In a lid prop, a small pawl must snap down by itself and hold until a thumb lifts it; this spring drives it. The pawl turns on a 5 mm pin, and the spring has 4 mm of length along that pin, between a link and the pawl's cheek. The inner face of the pawl's web runs 6.3 mm from the pin's axis. A fixed spacer, 8 mm in diameter, lies 25 mm from the pin on the side away from the web, 94° round from the pawl's direction. The pawl lifts by up to 16°. The thumb presses 21 mm from the pin and should need between 2 and 6 N. It works above a tank of water-based cleaner. One goes in each of 4,000 props a year.

A torsion spring coiled round the pawl's own pin needs no extra anchor. It is 1 mm stainless 301 spring wire, which stands the damp without plating.

The coil has a 6.8 mm mean diameter, so its 5.8 mm bore stays free on the pin as it winds up. About 2¼ turns at 1.05 mm pitch take 3.4 mm of the 4 mm available. A 12 mm leg presses on the pawl's web. The other leg is 28 mm long and leans on the spacer, with about 4 mm to spare beyond the contact.

It is wound up 25° when fitted. Counting the legs as part of the working wire, that gives about 62 Nmm, or 3 N at the thumb. At full lift the twist is 41° and the torque about 102 Nmm: 4.9 N at the thumb and roughly 1,150 MPa in the wire. That is high but usual for hard-drawn spring wire; its life is to be tested.

The model shows the spring as fitted, with its legs 88° apart. It must be bent with them 113° apart, or it lies slack on the web and doesn't hold the pawl down.

The model, in FreeCAD:

```python
"""Pawl spring, drawn as fitted: wound up 25° from its free shape."""

from math import asin, atan2, cos, degrees, hypot, radians, sin
import FreeCAD as App
import Part
from FreeCAD import Vector

STAY_T = 1.2
LID_PIN = (258, 41)
LINK_C = 25
SPACER_D = 8
PAWL_PIN = (LID_PIN[0], LID_PIN[1] - LINK_C)
PAWL_L = 98
PAWL_EYE = 7.5
PAWL_TILT = degrees(asin((PAWL_PIN[1] - STAY_T) / hypot(PAWL_L, PAWL_EYE)) - atan2(PAWL_EYE, PAWL_L))
SPRING_WIRE = 1
SPRING_R = 3.4
SPRING_PITCH = 1.05
SPRING_COILS = 2
SPRING_LEGS = (12, 28)
SPRING_FROM = PAWL_TILT + degrees(asin((PAWL_EYE - STAY_T - SPRING_WIRE / 2) / hypot(SPRING_LEGS[0], SPRING_R)) - atan2(SPRING_R, SPRING_LEGS[0]))
SPRING_TURN = 360 * SPRING_COILS + 90 + degrees(asin((SPRING_R + (SPACER_D + SPRING_WIRE) / 2) / LINK_C)) - SPRING_FROM


def spring_path():
    """One leg presses the pawl's web, the other leans on the lid pin's spacer."""
    coil = Part.makeHelix(SPRING_PITCH, SPRING_PITCH * SPRING_TURN / 360, SPRING_R).Edges[0]
    start, end = coil.Vertexes[0].Point, coil.Vertexes[-1].Point
    angle = radians(SPRING_TURN + 90)
    web_leg = Part.makeLine(start - Vector(0, SPRING_LEGS[0], 0), start)
    spacer_leg = Part.makeLine(end, end + Vector(cos(angle), sin(angle), 0) * SPRING_LEGS[1])
    return Part.Wire([web_leg, coil, spacer_leg])


path = spring_path()
profile = Part.Wire([Part.makeCircle(SPRING_WIRE / 2, Vector(SPRING_R, -SPRING_LEGS[0], 0), Vector(0, 1, 0))])
spring = path.makePipeShell([profile], True, False)

result = spring
Part.show(result)
```
